Design the intermediate gear in a slow spur drive that turns a welding table both ways. All teeth are module 2 with a 20 degree pressure angle.

The gear turns about a fixed stud. From that stud, the 66-tooth wheel is 90 mm away and the 22-tooth pinion 46 mm, on opposite sides in one line. The wheel's face is 18 mm wide and centred on yours. A bronze bush, 20.05 mm outside and 22 mm long, goes into your gear and runs greased on the stud.

Speed is 16.5 rpm at most. When the table jams, each mesh carries 1.9 kN. The meshes must not bind if a centre is slightly out. The drive is guarded. We build 300 a year.

Both centre distances give the same count: 90 - 66 = 24 and 46 - 22 = 24 teeth. The pitch diameter is 48 mm.

The face is 20 mm, so the wheel's 18 mm stays in full contact if the gears sit up to 1 mm out of line. It also leaves the bush 1 mm proud at each end, and the bush rubs on the stops instead of the gear.

At 1.9 kN on 18 mm of face, bending at the tooth root is about 155 MPa. Each tooth is loaded from one side by the wheel and from the other by the pinion, so this stress reverses. I use C45 with induction-hardened teeth. They are cut 0.08 mm thin for backlash.

The blank is turned and hobbed. The 20 mm bore is ground after hardening, to hold the bush by a 0.05 mm press.

The model, in CadQuery:

```python
"""Idler."""

from math import acos, cos, degrees, pi, radians, sin, tan
import cadquery as cq

LEAD_IN = 0.5
MODULE = 2
IDLER_TEETH = 24
BACKLASH = 0.08
PINION_W = 20
IDLER_BUSH_D = 20


def polar(r, angle):
    return r * cos(radians(angle)), r * sin(radians(angle))


def gear_outline(teeth):
    """Involute teeth of 20 degrees, the first on +x."""
    pitch_r = MODULE * teeth / 2
    base_r, root_r, tip_r = pitch_r * cos(radians(20)), pitch_r - 1.25 * MODULE, pitch_r + MODULE

    def half_angle(r):
        pressure = acos(min(base_r / r, 1))
        return degrees((pi * MODULE / 2 - BACKLASH) / 2 / pitch_r + tan(radians(20)) - radians(20) - tan(pressure) + pressure)

    radii = [root_r + (tip_r - root_r) * k / 6 for k in range(7)]
    outline = cq.Workplane("XY").moveTo(*polar(root_r, -half_angle(root_r)))
    for k in range(teeth):
        middle, step = 360 * k / teeth, 360 / teeth
        rising = [polar(r, middle - half_angle(r)) for r in radii]
        falling = [polar(r, middle + half_angle(r)) for r in radii[::-1]]
        outline = (
            outline.spline(rising[1:], includeCurrent=True)
            .threePointArc(polar(tip_r, middle), falling[0])
            .spline(falling[1:], includeCurrent=True)
            .threePointArc(polar(root_r, middle + step / 2), polar(root_r, middle + step - half_angle(root_r)))
        )
    return outline.close()


idler = (
    gear_outline(IDLER_TEETH)
    .extrude(PINION_W)
    .faces(">Z")
    .workplane(origin=(0, 0, PINION_W))
    .hole(IDLER_BUSH_D)
    .edges(cq.selectors.RadiusNthSelector(0))
    .chamfer(LEAD_IN)
)

result = idler
```
